- Side plate of a benchtop gluing machine: with its partner on the right it holds a control console above the work.
- Datum: x from the machine's middle, y rearward from the base's front end, z from the bench.
- Console floor at z 608, with M4 threads at x -248, y 285, 365 and 470.
- A steel column is welded to the plate's inner face (x -276), from y 372 to 490, and holds it to the machine. Its four screws, at y 415 and 447, z 200 and 330, are tightened from outside, as is a belt screw at y 437.5, z 404.
- An M6 screw ties the plate to the base at y 32, z 93. A bent sheet, also welded to the plate, closes the gap between the two in front and at deck level.
- An air regulator hangs outside on M4 screws at y 423 and 457, z 150.
- Hands and eyes need the side of the work, above the deck at z 122.
- Load: 50 N of console at y 310, and a hand's 50 N at y 145.
- 300 a year, visible.

The plate carries little but is large and in view, so it is 1.9 mm DC01, laser-cut with a single bend.

Its foot runs the length of the base, up to deck level. Above that the front edge is one arc, cut back to y 364 at z 366. This opens the side of the work and returns to y 264 under the console. At that waist 126 mm of plate remains. The loads give 50 x 117 + 50 x 282 = 20,000 N·mm there, about 4 MPa in the plate alone.

The top turns inward as a 40 mm flange at z 608, with three 5.5 mm holes under the console's threads.

The column's screws are reached through 11 mm holes, and a key reaches the belt screw through an 8 mm one. For the air regulator, two 5.4 mm holes take pressed-in M4 nuts, because 1.9 mm is too thin for a sound thread. Coating comes last, after all joining work.

The model, in CadQuery:

```python
"""Left cheek."""

import cadquery as cq

CLEAR = {3: 3.4, 4: 4.5, 5: 5.5, 6: 6.6}
CLINCH_HOLE = {3: 4.2, 4: 5.4}
STOUT = 1.9
BASE_L = 492
DECK = 122
BELT_Z = -12.5
X_SEAT, BEAM_Z = 425, 404
POST_BOLT_Y, POST_BOLT_Z = (420, 460), (47, 93)
CHEEK_X, CHEEK_LOW, CHEEK_REAR, CHEEK_FLANGE = 276, 20, 490, 40
CHEEK_CURVE = ((256, DECK), (364, 366), (264, 602))
COLUMN_SCREW_Y = (415, 447)
COLUMN_SCREW_Z = (200, 330)
CHEEK_SPACER_AT = (BASE_L - POST_BOLT_Y[1], POST_BOLT_Z[1])
AIR_UNIT_SCREWS = ((423, 150), (457, 150))
CONSOLE_Z = (608, 790)
CONSOLE_SCREW_X, CONSOLE_SCREW_Y = 248, (285, 365, 470)


def grid(xs, ys):
    """Every point that the given values make."""
    return [(x, y) for x in xs for y in ys]


TENSION_Z = BELT_Z  # a tension screw pulls in line with its belt
X_TENSION_AT, X_TENSION_WAY = (X_SEAT - TENSION_Z, BEAM_Z), 8


def make_right_cheek():
    """The side plate, with a flange on top that carries the console."""
    (foot, waist, neck), top = CHEEK_CURVE, CONSOLE_Z[0]
    outside = CHEEK_X + STOUT
    plate = (
        cq.Workplane("YZ", origin=(CHEEK_X, 0, 0))
        .moveTo(*foot)
        .lineTo(0, DECK)
        .lineTo(0, CHEEK_LOW)
        .lineTo(CHEEK_REAR, CHEEK_LOW)
        .lineTo(CHEEK_REAR, neck[1])
        .lineTo(*neck)
        .threePointArc(waist, foot)
        .close()
        .pushPoints(grid(COLUMN_SCREW_Y, COLUMN_SCREW_Z))  # for the screws in the column
        .circle(5.5)
        .pushPoints([CHEEK_SPACER_AT])
        .circle(CLEAR[6] / 2)
        .extrude(STOUT)
    )
    flange = (
        cq.Workplane("XZ", origin=(0, CHEEK_REAR, 0))
        .moveTo(outside, neck[1])
        .lineTo(outside, top - 2 * STOUT)
        .tangentArcPoint((outside - 2 * STOUT, top), relative=False)
        .lineTo(outside - CHEEK_FLANGE, top)
        .lineTo(outside - CHEEK_FLANGE, top - STOUT)
        .lineTo(CHEEK_X - STOUT, top - STOUT)
        .tangentArcPoint((CHEEK_X, top - 2 * STOUT), relative=False)
        .lineTo(CHEEK_X, neck[1])
        .close()
        .extrude(CHEEK_REAR - neck[0])
    )
    console_holes = (
        cq.Workplane("XY", origin=(0, 0, top))
        .pushPoints(grid((CONSOLE_SCREW_X,), CONSOLE_SCREW_Y))
        .circle(5.5 / 2)
        .extrude(-STOUT)
    )
    return plate.union(flange).cut(console_holes)


side_holes = (
    cq.Workplane("YZ", origin=(CHEEK_X, 0, 0))
    .pushPoints(AIR_UNIT_SCREWS)
    .circle(CLINCH_HOLE[4] / 2)
    .pushPoints([X_TENSION_AT])  # a key reaches the X belt's tension screw
    .circle(X_TENSION_WAY / 2)
    .extrude(STOUT)
)

result = make_right_cheek().cut(side_holes).mirror("YZ")
```
